- Keeps a shaft's outer ball bearing in its housing cap, in a robot's wrist.
- The bearing is 17 × 35 × 10 mm. A shim ring, 25 mm inside and 35 mm outside, lies on its outer ring, flush with the cap's face.
- The cap's flange is 96 mm across. Six M4 on an 86 mm circle pass through it into the wrist's fork, and may hold this piece too.
- Spacer rings of 24 mm diameter turn with the shaft and pass through the middle.
- A pulley of 50 mm diameter turns 3 mm in front of the cap's face.
- Bevel gears push the shaft outward with up to 100 N.
- It must come off for a change of shim. 300 a year.

Only 3 mm lie between cap and pulley, so this has to be a thin flat disc. Sheet of 1.5 mm leaves the other half as running clearance.

The bore is 31 mm. It covers the shim by 2 mm all round, and so presses on the bearing's outer ring alone, while the turning spacers pass with 3.5 mm to spare. The 100 N push the disc away from the cap, so it is held only by the screws, some 25 mm further out. Reckoned as a plate that rests freely on the screw circle, it gives by about 0.2 mm at 80 MPa, a third of the steel's yield strength. So it holds and springs back, but at full load the shaft moves out by that much beyond its end play. The pulley moves out with it, and doesn't rub.

The disc reaches out to 98 mm to share the cap's six M4. No screws of its own are needed. For a change of shim the pulley comes off first, since the disc's bore doesn't pass over it; taking these six out then frees the shim. The holes are 4.5 mm.

It is S235, cut by laser in one pass. Tumbling removes the burrs, which would tilt the disc and falsify the end play set by the shim. Zinc plating keeps rust from the bearing.

The model, in CadQuery:

```python
"""Bearing retainer."""

import cadquery as cq

CLEAR = {3: 3.4, 4: 4.5, 5: 5.5, 6: 6.6, 8: 9, 10: 11, 12: 13.5}

CAP_FLANGE_D = 96
CAP_SCREW_CIRCLE = 86
LIP_D = 31
RETAINER = 1.5

result = (
    cq.Workplane("XY")
    .circle((CAP_FLANGE_D + 2) / 2)
    .circle(LIP_D / 2)
    .extrude(RETAINER)
    .cut(
        cq.Workplane("XY")
        .polarArray(CAP_SCREW_CIRCLE / 2, 0, 360, 6)
        .circle(CLEAR[4] / 2)
        .extrude(RETAINER)
    )
)
```
